The steam chamber of our autoclave needs a lower end that joins its cylindrical shell to a flat, round plate carrying the heaters. Take the plate's upper face as height zero.

The plate is 160 mm across and is welded in at the centre, with no step inside where dirt could lodge. The shell starts at height 75, with a 340 mm bore and a 3 mm wall. About 5 litres of water stand in here and must run toward the plate, where the drain is. The heater loops reach at most 130 mm from the axis, between heights 27 and 37, and must not touch the metal.

The safety valve allows 0.24 MPa; every vessel is tested with water at 0.45 MPa and must not yield. Steam reaches 134 °C, in six cycles a day for ten years. Plan for 1,500 pieces a year.

A flat end is the simple answer, but even at 8 mm thick it would see 1.24 × 0.45 × 170² / 8² = 252 MPa in the water test, and 304 yields at about 205. A dished head carries the pressure mostly as tension. With a crown radius of 340 mm, 3 mm of 304 sees 0.45 × 340 / (2 × 3) = 26 MPa in the crown. The 34 mm knuckle is stressed higher and is to be proved with strain gauges.

It is spun over a mandrel, which costs far less than drawing dies at 1,500 a year. The 160 mm opening is cut afterwards, and its inner edge comes level with the plate's face. From there the wall rises all round, so water runs back to the plate.

Above the knuckle, about 19 mm of straight wall keeps the shell's weld off the bend. The dish clears the heater loops by at least 11 mm.

CAD program (OpenSCAD, mm):

```openscad
// Bottom. Here z = 0 is the lowest point of the uncut crown's inner face; the plate's upper face, the brief's height zero, lies at z = APEX, 9.5 mm higher.

$fn = 360;

BORE = 340;
PLATE = 3;
R_IN = BORE / 2;
DISH_H = 75;
CROWN = BORE;
KNUCKLE = BORE / 10;
FLOOR_D = 160;

APEX = CROWN - sqrt(pow(CROWN, 2) - pow(FLOOR_D / 2, 2));

centre_hole = FLOOR_D;

// the crown and the knuckle meet at this angle from the axis
knee = asin((R_IN - KNUCKLE) / (CROWN - KNUCKLE));
knuckle_at = [R_IN - KNUCKLE, CROWN - (CROWN - KNUCKLE) * cos(knee)];

// n steps from angle a to angle b, measured from straight down
function arc(r, at, a, b, n) =
    [for (i = [0 : n]) let (w = a + (b - a) * i / n) at + r * [sin(w), -cos(w)]];

function reverse(p) = [for (i = [len(p) - 1 : -1 : 0]) p[i]];

// from the edge of the centre hole to the rim, t outside the bore
function bottom_line(t) =
    let (crown = arc(CROWN + t, [0, CROWN], asin(centre_hole / 2 / (CROWN + t)), knee, 20))
    concat(
        [for (i = [0 : len(crown) - 2]) crown[i]],
        arc(KNUCKLE + t, knuckle_at, knee, 90, 32),
        [[R_IN + t, APEX + DISH_H]]
    );

rotate_extrude()
    polygon(concat(bottom_line(PLATE), reverse(bottom_line(0))));
```
